On each side of a running robot's elbow the cover has a round pocket on the joint's axis, 44.6 mm across, whose flat floor lies 4 mm below the cover's highest point. Toward the crook of the elbow the cover falls away, and the pocket is only about 1.2 mm deep there; at the back of the elbow it is about 2.7 mm deep. The cover is 1.5 mm thick under the floor. The piece wanted here fills that pocket and finishes the elbow, and as the widest point of the arm it will be scuffed when the robot falls or brushes past something; it turns with the forearm, so nothing moves against it. It must be replaceable without changing the cover, and with four to a robot the need is 400 a year.

A plain disc of 44 mm drops into the pocket with 0.3 mm all round and is bonded to the floor with three 8 mm dots of soft silicone adhesive. No screw is needed, as the cap carries nothing.

The rim is 4.6 mm high, so it stands 0.6 mm above the cover's highest point and meets a wall or the ground first. Its outer edge is chamfered, so that it slides off. A chamfer of 1.2 mm all round would still catch toward the crook of the elbow: the pocket is only 1.2 mm deep there, and 4.6 - 1.2 - 1.2 = 2.2 mm of upright side would stand bare below the chamfer. At the back of the elbow it would be 4.6 - 2.7 - 1.2 = 0.7 mm. The chamfer is therefore 3.4 mm on the crook's side and narrows evenly to 2 mm opposite. The upright side then ends 4.6 - 3.4 = 1.2 mm above the floor at the crook and 4.6 - 2 = 2.6 mm at the back, so none of it stands bare. Where the cover stands high, this leaves a groove beside it, up to about 2.3 mm deep and 2.6 mm wide, which a wall or the ground bridges. The dish is 34 mm across, as one of 39 mm would leave a rim of only 2.5 mm, which the wide chamfer would cut through. The cap must be bonded with the middle of the wide chamfer where the pocket is shallowest, about 20 degrees from the crook toward the hand. Inside the rim the face is dished to 3.8 mm, which keeps most of the painted surface out of contact.

It is printed in PA12 powder, smoothed and painted. A piece this small fills gaps between larger ones in the same build, so 400 a year cost little and need no tool. A scuffed cap is pulled off by a tapping screw driven 3 mm into its middle, as no blade gets under it and the cover's thin floor should not be levered on. The silicone is then peeled away and a new cap bonded in.

The part in OpenSCAD (millimetres):

```openscad
// Elbow cap.

$fn = 96;

elbow_cap_d = 44;
chamfer = [3.4, 2];  // on the crook's side, which is +x, and opposite
profile = [
    [0, 0], [elbow_cap_d, 0], [elbow_cap_d, 4.6],
    [elbow_cap_d - 10, 4.6], [elbow_cap_d - 12, 3.8], [0, 3.8]
];
bevel_d = elbow_cap_d - chamfer[0] - chamfer[1];  // of the chamfer's 45 degree cone, at the top of the rim

// A ring revolved from [diameter, z] corners.
module turned(profile) {
    rotate_extrude()
        polygon([for (p = profile) [p[0] / 2, p[1]]]);
}

intersection() {
    turned(profile);
    translate([(chamfer[1] - chamfer[0]) / 2, 0, -1])  // off centre, so that the chamfer narrows evenly
        cylinder(h = 6.6, d1 = bevel_d + 11.2, d2 = bevel_d - 2);
}
```
